A spraying drone's arm needs a straight hollow member between its folding joint and its rotor pod. From the stop in the joint's socket, that socket (50.1 mm bore, opened to 62 from 7 to 26 mm) covers the first 42 mm; the pod's socket (50.2 mm bore) runs from 303 to 382 mm and has a 6 mm rubber disc at its bottom; the rotor lifts with 150 N at 443 mm. An M5 bolt crosses vertically at 33 mm and an M5 setting screw enters from above at 329 mm. A 6 mm hose comes in from below at 17 mm through a grommet that sits in a 12 mm hole of the joint socket's wall, and leaves below at 361 mm through one for a 14 mm hole. Live 44 V leads lie loose inside, fertiliser wets the outside, and the aluminium sockets must not corrode. We need 6,000 a year.

Bending decides the section. At the joint socket's edge the moment is 150 x 0.401 = 60 N m, and a 50 x 46 mm tube has 3,480 mm³ there: 17 MPa. Even at the 12 mm hose hole, if the socket took nothing, the nominal stress stays under 25 MPa. Phenolic laminate bears about 100.

Laminate insulates the leads and does not corrode aluminium, as carbon tube would in wet fertiliser. The price is stiffness: at 7 GPa the rotor rises about 5 mm at full thrust.

The tube is sawn to 376 mm, so it reaches the stop in the joint's socket and stands 73 mm deep in the pod's, against the rubber disc. All holes are drilled in one jig, because the bolt and the setting screw set the rotor upright: 5.2 mm through top and bottom for the bolt, 5.1 mm on top for the setting screw, and 12 and 14 mm below for the hose.

The part in OpenSCAD (millimetres):

```openscad
// Arm tube.

$fn = 96;

ROTOR_R = 800;
HOSE_GROMMET = [12, 8, 16, 2];
FOLD_X = 343;
HOSE_X = 31;
HOSE_HOLE = HOSE_GROMMET[0];
BOLT_X = 47;
BOLT_HOLE = 5.2;
TUBE_D = 50;
TUBE_WALL = 2;
TUBE_START = 14;
SOCKET_END = -61;
CABLE_GROMMET_T = 6;
POD_GROMMET = [14, 10, 18, 1.5];
HOSE_OUT_X = -82;  // the hose leaves the tube within the pod's socket
TUBE_END = SOCKET_END - CABLE_GROMMET_T;
TUBE_L = ROTOR_R + TUBE_END - FOLD_X - TUBE_START;
DOG_X = -114;
DOG_HOLE = 5.1;
eps = 0.1;

module tube() {
    rotate([0, 90, 0])
        difference() {
            cylinder(d = TUBE_D, h = TUBE_L);
            translate([0, 0, -eps])
                cylinder(d = TUBE_D - 2 * TUBE_WALL, h = TUBE_L + 2 * eps);
        }
}

// A hole through one wall, from the top (side = 1) or the bottom (side = -1).
module drill(x, side, d, depth) {
    translate([x, 0, side * TUBE_D / 2])
        rotate([side > 0 ? 180 : 0, 0, 0])
            translate([0, 0, -eps])
                cylinder(d = d, h = depth + eps);
}

difference() {
    tube();
    for (s = [1, -1])
        drill(BOLT_X - TUBE_START, s, BOLT_HOLE, 6);
    drill(HOSE_X - TUBE_START, -1, HOSE_HOLE, 8);
    drill(TUBE_L + DOG_X - TUBE_END, 1, DOG_HOLE, 6);
    drill(TUBE_L + HOSE_OUT_X - TUBE_END, -1, POD_GROMMET[0], 8);
}
```
